Each of a diluter's two pumps needs an upright between its head in front and its motor behind; 600 are needed a year. From the pump's axis in the upright's front face, x to the right and z up in mm, it takes M4 screws of a pump plate at (±46, 39.5) and (±42.5, -46), M4 screws of the head at (±20, ±20), M5 studs for the motor's rubber mounts at (40.3, 29), (-28.2, 41.1), (-40.3, -27.5) and (28.2, -39.6), and a spare M5 stud at (0, 38), while a coupling disc of 30 turns on the axis. The steel floor, 2 thick, has its top at z = -62, with slots of 2.2 x 12.2 at x = ±54, 34 behind the front face, and a nut 11 across on it 19 behind that face; the motor weighs 1.6 kg, the pump's torque reaches 1.4 N m, and a hand may press with 100 N, 68 in front.

The hand's push is the hard case: 100 N x 68 mm = 6.8 N m, tipping the upright forward. A plain foot, 94 mm wide and 2 mm thick, would take 6800/(94 x 2²/6) = 109 MPa in its bend and let the pump nod.

So both sides of the sheet are bent back as gussets, 48 mm deep at the floor and 9 mm near the top. Each ends in a tab, 1.8 mm high, that enters the floor's slot without standing out below. The foot is spot welded. That alone isn't enough: the push lifts the gussets, loose tabs don't hold them down, and the foot's bend still takes the 109 MPa. So each tab is also TIG welded into its slot from below, along its 12 mm. About the rear end of the foot's bend, 4 mm behind the front face, the two then hold 100 N x 72/30 = 240 N, or 120 N each, which is 120/(12 x 1) = 10 MPa in a weld only 1 mm deep.

All of it is one blank of 304, 2 mm thick, laser cut and bent, which needs no tool of its own. The studs and nuts are pressed in, so the front stays flat for the pump plate. A 34 mm bore clears the coupling disc by 2 mm all round, and a 13 mm notch in the foot passes the floor's nut.

The model, in build123d:

```python
"""Wing. Upright for one pump, with two gussets and a foot; the origin is on the pump's axis in its front face."""

import math
from build123d import *

SIDES = (-1, 1)
CLEAR = {3: 3.4, 4: 4.5, 5: 5.5, 6: 6.6}
CLINCH = {3: (4.2, 6.3, 1.5), 4: (5.4, 7.9, 2), 5: (6.4, 8.7, 2), 6: (8.7, 11, 4)}  # shank, body, height
THICK = 2
FOOT_H = 12
DECK = FOOT_H + THICK
PUMP_AHEAD = 95
PUMP_Z = 76
PUMP_FOOT_AHEAD = 68  # a foot under each pump's axis bears the push that shuts its lid
PLATE_T = 8
PLATE_SCREWS = [(s * x, z) for x, z in ((46, 39.5), (42.5, -46)) for s in SIDES]
WING_W, WING_TOP, WING_SHOULDER, WING_FLAT, WING_NECK = 110, 60, 50, 40, 48
WING_LOW = DECK - PUMP_Z
GUSSET_TOP, GUSSET_FOOT, WING_RELIEF = 9, 48, 5
WING_FOOT_W, WING_FOOT_L, WING_NOTCH, WING_BORE = 94, 22, 13, 34
TAB_Y = 34
TAB_L = 12
TAB_H = 1.8  # each tab is welded into the floor's slot from below, and holds its gusset down
BOSS_AT = (0, 38)
MOTOR_STUD = 5
SAG = 0.5
MOTOR_TWIST = -10
MOTOR_HOLES = 69.6
MOTOR_BOLTS = [(MOTOR_HOLES / math.sqrt(2) * math.cos(a), MOTOR_HOLES / math.sqrt(2) * math.sin(a))
               for a in (math.radians(45 + MOTOR_TWIST + 90 * k) for k in range(4))]
STUD_RISE = SAG + (CLEAR[MOTOR_STUD] - MOTOR_STUD) / 2
WING_STUDS = [(x, z + STUD_RISE) for x, z in MOTOR_BOLTS]
ADAPTER_SCREW = 20


def strip(plane, points, thickness):
    """Section of a bent sheet whose middle line runs through the points."""
    with BuildSketch(plane) as section:
        with BuildLine():
            FilletPolyline(*points, radius=1.5 * thickness)
        trace(line_width=thickness)
    return section.sketch.clean()


WING_NUTS = PLATE_SCREWS + [(sx * ADAPTER_SCREW, sz * ADAPTER_SCREW) for sx in SIDES for sz in SIDES]

x, m, sill = (WING_W - THICK) / 2, THICK / 2, WING_LOW + WING_RELIEF
a, b = TAB_Y - TAB_L / 2, TAB_Y + TAB_L / 2
with BuildPart() as wing:
    extrude(strip(Plane.XY.offset(WING_TOP), [(-x, GUSSET_FOOT), (-x, m), (x, m), (x, GUSSET_FOOT)], THICK),
            amount=WING_TOP - WING_LOW + TAB_H, dir=(0, 0, -1))
    with BuildSketch(Plane.YZ):
        Polygon((-1, sill), (3 * THICK, sill), (3 * THICK, WING_LOW), (a, WING_LOW), (a, WING_LOW - TAB_H), (b, WING_LOW - TAB_H),
                (b, WING_LOW), (GUSSET_FOOT, WING_LOW), (GUSSET_FOOT, sill), (GUSSET_TOP, WING_SHOULDER), (GUSSET_TOP, WING_TOP), (-1, WING_TOP), align=None)
    extrude(amount=WING_W, both=True, mode=Mode.INTERSECT)
    with BuildSketch(Plane.XZ):
        Polygon((WING_NECK, WING_SHOULDER), (WING_W, WING_SHOULDER), (WING_W, WING_TOP), (WING_FLAT, WING_TOP), align=None)
        mirror(about=Plane.YZ)
    extrude(amount=GUSSET_FOOT, both=True, mode=Mode.SUBTRACT)
    extrude(strip(Plane.YZ, [(m, sill), (m, WING_LOW + m), (WING_FOOT_L, WING_LOW + m)], THICK), amount=WING_FOOT_W / 2, both=True)
    with BuildSketch(Plane.XY.offset(WING_LOW)):
        with Locations((0, PUMP_AHEAD - PLATE_T - PUMP_FOOT_AHEAD + WING_NOTCH / 2)):
            SlotCenterToCenter(WING_NOTCH, WING_NOTCH, rotation=90)  # passes the foot's nut
    extrude(amount=THICK, mode=Mode.SUBTRACT)
    with BuildSketch(Plane.XZ):
        Circle(WING_BORE / 2)
        with Locations(*WING_NUTS):
            Circle(CLINCH[4][0] / 2)
        with Locations(*WING_STUDS, BOSS_AT):
            Circle(MOTOR_STUD / 2)
    extrude(amount=-THICK, mode=Mode.SUBTRACT)

result = wing.part
```
